- Covers a servo's gears, supports the upper ends of its shafts and mounts it in the chassis. 50,000 a year.
- Datum: the case's shoulder, 39.7 × 19.7 mm, and its middle. A lip of 38.2 × 18.2 mm rises 1.4 mm.
- Output axis at x = -10.1 mm: bearing 10 mm across, from 12.6 to 15.1 mm, inner ring 7.2 mm. A horn sits above 16.3 mm.
- Pin bushes at x = 0.9 and 9.8 mm: pressed in, knurled shanks 7.05 mm across and 1.7 mm long, starting at 11.95 and 13.05 mm.
- Gears: 17.7 mm across at the output, up to 9.1 mm; the others up to 15.2 mm across, up to 12.7 mm on the end pin and 12.1 mm on the middle pin, where the third wheel has a recess 11 mm across, down to 11.6 mm.
- Screws: four, 2 × 18 mm, on 35.2 × 15.2 mm, heads 3.2 × 1.3 mm, at least 5 mm into the case.
- Chassis: opening 41 × 20.5 mm, mounting face at 2.0 mm, holes for 4.3 mm cushions on 48 × 10 mm, length up to 60 mm.
- At stall: up to 320 N from the bearing, 300 N from the middle pin.

This cover is a bearing bracket as much as a lid, so it is moulded in stiff PA6-GF30. One moulding holds all three axes in line.

The bearing pocket is 10.02 mm across and slides over the outer ring. At 320 N it sees 320 / (10 × 2.5) = 13 MPa. A 7.4 mm hole above clears the inner ring. Bosses hang from the ceiling round the bearing and the middle bush, so each is held at its own height.

The body is 40.2 × 20.2 mm at the mounting face and passes the opening. Round the output gear that leaves a wall of only 0.8 to 1 mm; elsewhere above the lip the side walls are about 2 mm. Between the gear and the two screw holes beside it the wall is only 0.45 mm, over 8 mm of height, so the first mouldings must be looked at for gaps there.

The flanges are 2.5 mm thick and 54.5 mm long over both ends, with a gusset on each. Their holes are open to the end, so the cushions slide in.

The screw heads sink flush at the top, which puts 5.8 mm of thread into the case. A rebate fits over the lip with 0.1 mm of play.

The model, in FreeCAD:

```python
"""Top cover, as it sits on the case: the case's shoulder is at z = 28."""

import FreeCAD as App
import Part
from FreeCAD import Vector
from math import radians, tan

OUTPUT_X = -10.1
LAST_CENTRES, TRAIN_CENTRES = 11.0, 8.9
MIDDLE_X = OUTPUT_X + LAST_CENTRES
END_X = MIDDLE_X + TRAIN_CENTRES  # the motor stands under the end pin
CASE_L, CASE_W, CASE_R = 40.0, 20.0, 1.5
SHOULDER_Z = 28.0
LIP_Z = 29.4
DRAFT = 0.5  # the sides lean in above the mounting face
COVER_DRAFT, RIB_DRAFT, SHUT_DRAFT = 0.7, 1.0, 3.0
LIP_INSET = 0.9
LIP_R = 0.8
EDGE_R = 0.3
LEAD_IN = 0.3
PLAY = 0.1
SLIP = 0.02  # on the diameter of the bearing pocket, which goes on by hand
INSIDE_R = 0.5
SCREW_DX, SCREW_DY = 35.2, 15.2
SCREW_HEAD_H = 1.3
SCREW_HOLE = 2.2
SCREW_WELL = 3.4
RIB_T = 1.1
SECOND_LENGTH, SECOND_STUB_L = 6.2, 1.5
THIRD_STUB_L = 2.0
SECOND_Z = 30.7
HUB_H = 5.3
HOLLOW_H = HUB_H - SECOND_STUB_L
THIRD_Z = 37.6
OUTPUT_Z = 31.0
COLLAR_H = 1.8
OUTPUT_FACE = 4.3
SEAT_H = 9.6
BEARING_OD = 10.0
BEARING_W = 2.5
INNER_RING_OD = 7.2
BUSH_SEAT, BUSH_SHANK, BUSH_COLLAR_T = 7.0, 1.7, 0.2
SKIRT_Z, COVER_TOP, COVER_BOSS_Z = SHOULDER_Z + PLAY, 43.0, 44.0  # 4.5 of the spline stands free for the horn
END_FLOAT, GEAR_ROOM_W, OUTPUT_ROOM_D, OUTPUT_HEADROOM, COVER_PROUD = 0.15, 16.2, 18.3, 0.5, 0.1
BEARING_BOSS_D, BUSH_BOSS_D, SHAFT_HOLE = 13.6, 10.0, INNER_RING_OD + 2 * PLAY
COVER_CEILING = SECOND_Z + HOLLOW_H + SECOND_LENGTH + END_FLOAT + BUSH_COLLAR_T
MIDDLE_BOSS_Z = THIRD_Z + THIRD_STUB_L + END_FLOAT + BUSH_COLLAR_T  # reaches into the third wheel's recess
UPPER_BEARING_Z, COVER_SCREW_Z = OUTPUT_Z + SEAT_H, COVER_TOP - SCREW_HEAD_H - PLAY
MOUNT_Z, MOUNT_L, MOUNT_W, MOUNT_T, GUSSET_L, GUSSET_H = 30.0, 54.5, 18.5, 2.5, 6.0, 3.0
MOUNT_DX, MOUNT_DY, MOUNT_HOLE, MOUNT_SLOT = 48.0, 10.0, 4.3, 2.4  # standard servo mount, for rubber cushions
UP = Vector(0, 0, 1)


def rounded_rectangle(length, width, radius, z):
    x, y = length / 2, width / 2
    cx, cy = x - radius, y - radius
    return Part.Wire([
        Part.makeLine(Vector(-cx, -y, z), Vector(cx, -y, z)),
        Part.makeCircle(radius, Vector(cx, -cy, z), UP, 270, 360),
        Part.makeLine(Vector(x, -cy, z), Vector(x, cy, z)),
        Part.makeCircle(radius, Vector(cx, cy, z), UP, 0, 90),
        Part.makeLine(Vector(cx, y, z), Vector(-cx, y, z)),
        Part.makeCircle(radius, Vector(-cx, cy, z), UP, 90, 180),
        Part.makeLine(Vector(-x, cy, z), Vector(-x, -cy, z)),
        Part.makeCircle(radius, Vector(-cx, -cy, z), UP, 180, 270),
    ])


def case_plan(z, inset, radius):
    return rounded_rectangle(CASE_L - 2 * inset, CASE_W - 2 * inset, radius, z)


def drafted_case(z, inset, radius, height, angle=DRAFT):
    """The case's plan extruded up or down, its sides leaning in by this angle."""
    lean = abs(height) * tan(radians(angle))
    return Part.makeLoft([case_plan(z, inset, radius), case_plan(z + height, inset + lean, radius - lean)], True, True)


def disc(z, diameter, x, height, angle=0):
    """A round boss or room on the centre line, leaning in by this angle."""
    r, base = diameter / 2, Vector(x, 0, z)
    if angle == 0:
        return Part.makeCylinder(r, height, base)
    return Part.makeCone(r, r - height * tan(radians(angle)), height, base)


def top_edges(shape):
    top = max(e.CenterOfMass.z for e in shape.Edges)
    return [e for e in shape.Edges if e.CenterOfMass.z > top - 1e-4]


SCREWS = [(sx * SCREW_DX / 2, sy * SCREW_DY / 2) for sx in (-1, 1) for sy in (-1, 1)]
COVER_BUSH_SEATS = [
    App.Placement(Vector(x, 0, z), App.Rotation(Vector(1, 0, 0), 180))
    for x, z in ((MIDDLE_X, MIDDLE_BOSS_Z), (END_X, COVER_CEILING))
]
WHEEL_TOP = COLLAR_H + OUTPUT_FACE


def bush_seat():
    """Its mouth, with a lead-in, is at z = 0."""
    r, sink = BUSH_SEAT / 2, LEAD_IN / 2
    shank = Part.makeCylinder(r, BUSH_SHANK - sink, Vector(0, 0, -BUSH_SHANK))
    mouth = Part.makeCone(r, r + sink, sink, Vector(0, 0, -sink))
    return shank.fuse(mouth).removeSplitter()


def cover_screw_ways():
    """Holes for the shanks and wells for the heads, widening upward."""
    ways = []
    height = COVER_SCREW_Z - LIP_Z
    r = SCREW_HOLE / 2
    for x, y in SCREWS:
        ways.append(Part.makeCone(r, r + height * tan(radians(DRAFT)), height, Vector(x, y, LIP_Z)))
        ways.append(Part.makeCylinder(SCREW_WELL / 2, COVER_TOP - COVER_SCREW_Z, Vector(x, y, COVER_SCREW_Z)))
    return ways


def gear_room_plan(z, r):
    return Part.Wire([
        Part.makeLine(Vector(OUTPUT_X, -r, z), Vector(END_X, -r, z)),
        Part.makeCircle(r, Vector(END_X, 0, z), UP, -90, 90),
        Part.makeLine(Vector(END_X, r, z), Vector(OUTPUT_X, r, z)),
        Part.makeCircle(r, Vector(OUTPUT_X, 0, z), UP, 90, 270),
    ])


def gear_room():
    r = GEAR_ROOM_W / 2
    lean = (COVER_CEILING - LIP_Z) * tan(radians(RIB_DRAFT))
    room = Part.makeLoft([gear_room_plan(LIP_Z, r), gear_room_plan(COVER_CEILING, r - lean)], True, True)
    room = room.makeFillet(INSIDE_R, top_edges(room))
    output_room = disc(SKIRT_Z, OUTPUT_ROOM_D, OUTPUT_X, OUTPUT_Z + WHEEL_TOP + OUTPUT_HEADROOM - SKIRT_Z, COVER_DRAFT)
    return room.fuse(output_room).removeSplitter()


# Body, with raised bosses over the bearing and the end pin
cover = drafted_case(MOUNT_Z, -COVER_PROUD, CASE_R, COVER_TOP - MOUNT_Z)
cover = cover.makeFillet(EDGE_R, top_edges(cover))
cover = cover.multiFuse([
    drafted_case(MOUNT_Z, -COVER_PROUD, CASE_R, SKIRT_Z - MOUNT_Z, RIB_DRAFT),
    disc(COVER_TOP, BEARING_BOSS_D, OUTPUT_X, COVER_BOSS_Z - COVER_TOP, SHUT_DRAFT),
    disc(COVER_TOP, BUSH_BOSS_D, END_X, COVER_BOSS_Z - COVER_TOP, SHUT_DRAFT),
]).removeSplitter()
cover = cover.makeFillet(EDGE_R, top_edges(cover))

# Mounting flanges with their open holes, and a gusset on each
flanges = Part.Face(rounded_rectangle(MOUNT_L, MOUNT_W, CASE_R, MOUNT_Z)).extrude(Vector(0, 0, MOUNT_T))
slot_l = MOUNT_L - MOUNT_DX
for sx in (-1, 1):
    for sy in (-1, 1):
        y = sy * MOUNT_DY / 2
        hole = Part.makeCylinder(MOUNT_HOLE / 2, MOUNT_T, Vector(sx * MOUNT_DX / 2, y, MOUNT_Z))
        slot = Part.makeBox(slot_l, MOUNT_SLOT, MOUNT_T, Vector(sx * MOUNT_L / 2 - slot_l / 2, y - MOUNT_SLOT / 2, MOUNT_Z))
        flanges = flanges.cut(hole).cut(slot)
foot_x, top_x = CASE_L / 2 + GUSSET_L, CASE_L / 2 - PLAY
foot_z = MOUNT_Z + MOUNT_T
gusset = Part.Face(Part.makePolygon([
    Vector(-foot_x, -RIB_T / 2, foot_z),
    Vector(foot_x, -RIB_T / 2, foot_z),
    Vector(top_x, -RIB_T / 2, foot_z + GUSSET_H),
    Vector(-top_x, -RIB_T / 2, foot_z + GUSSET_H),
    Vector(-foot_x, -RIB_T / 2, foot_z),
])).extrude(Vector(0, RIB_T, 0))
cover = cover.fuse(flanges).fuse(gusset).removeSplitter()

# Rebate for the lip, room for the gears, and the bosses that hang into it
cover = cover.cut(drafted_case(SKIRT_Z, LIP_INSET - PLAY, LIP_R, LIP_Z - SKIRT_Z, RIB_DRAFT))
cover = cover.cut(gear_room())
cover = cover.fuse(disc(UPPER_BEARING_Z, BEARING_BOSS_D - 2 * LEAD_IN, OUTPUT_X, COVER_CEILING - UPPER_BEARING_Z))
cover = cover.fuse(disc(MIDDLE_BOSS_Z, BUSH_BOSS_D, MIDDLE_X, COVER_CEILING - MIDDLE_BOSS_Z)).removeSplitter()

# Pocket that slides over the upper bearing and bears all round, and the hole for the spline, clear of the inner ring
cover = cover.cut(disc(UPPER_BEARING_Z, BEARING_OD + SLIP, OUTPUT_X, BEARING_W + PLAY))
cover = cover.cut(Part.makeCone(BEARING_OD / 2 + LEAD_IN, BEARING_OD / 2 - LEAD_IN, 2 * LEAD_IN, Vector(OUTPUT_X, 0, UPPER_BEARING_Z)))
cover = cover.cut(disc(UPPER_BEARING_Z, SHAFT_HOLE, OUTPUT_X, COVER_BOSS_Z - UPPER_BEARING_Z))

# Seats for the bushes, and the ways of the screws
for seat in COVER_BUSH_SEATS:
    cover = cover.cut(bush_seat().transformed(seat.toMatrix()))
for way in cover_screw_ways():
    cover = cover.cut(way)

result = cover.removeSplitter()
Part.show(result)
```
